- Anchors the cord of a dust cap to the cable end of a charging connector.
- It sits in a groove of the connector's rubber cable sleeve: 19 mm across at the bottom, 2.5 mm wide, between shoulders of 22 mm.
- It is threaded over the 11 mm cable and pushed over the outer shoulder by hand.
- The cord is round, 4.5 mm, of TPE, and is welded on end to end. It should leave radially.
- Someone may tug the cord with 30 N.
- Outdoors, -25 to +50 °C; 20,000 a year.

To pass the 22 mm shoulder, a 19 mm ring must stretch by 16%. That is easy for TPE, and the same family of material welds to the cord.

The ring fills the groove's 2.5 mm width and is 27 mm outside, so its band is 4 mm wide. Both sides of the band together have 20 mm2 for the tug.

A tapered web, 2.5 mm thick, gathers the load from the ring and runs into a round stub. The stub grows to 4.5 mm at its end, which gives the weld a full face that matches the cord. The smallest section lies where the web ends: 3.75 mm across, 11 mm2, so 30 N makes 2.7 MPa. The weld itself is to be tested.

Two mould plates part through the stub's middle, which leaves the part without undercuts.

The model, in OpenSCAD:

```openscad
// Tether ring.

$fn = 96;

RELIEF_D = 19;
EYE_D = 27;
STRAP_T = 2.5;
ROOT_L = 10;
TETHER_D = 4.5;

WEB_W = 22;
WEB_L = 14;
WEB_ANGLE = 60;

eps = 0.01;

// A flared web from a rim of that radius, ending in the stub that the tether is welded to.
module tether_root(edge) {
    tip_w = WEB_W - 2 * WEB_L / tan(WEB_ANGLE);

    translate([edge, 0, -STRAP_T])
        linear_extrude(height = STRAP_T)
            polygon([
                [-WEB_L / 2, -WEB_W / 2],
                [WEB_L / 2, -tip_w / 2],
                [WEB_L / 2, tip_w / 2],
                [-WEB_L / 2, WEB_W / 2]
            ]);

    translate([edge, 0, -STRAP_T / 2])
        rotate([0, 90, 0])
            cylinder(h = ROOT_L, r1 = 1, r2 = TETHER_D / 2);
}

difference() {
    union() {
        translate([0, 0, -STRAP_T])
            cylinder(h = STRAP_T, d = EYE_D);
        tether_root(EYE_D / 2);
    }
    translate([0, 0, -STRAP_T - eps])
        cylinder(h = STRAP_T + 2 * eps, d = RELIEF_D);
}
```
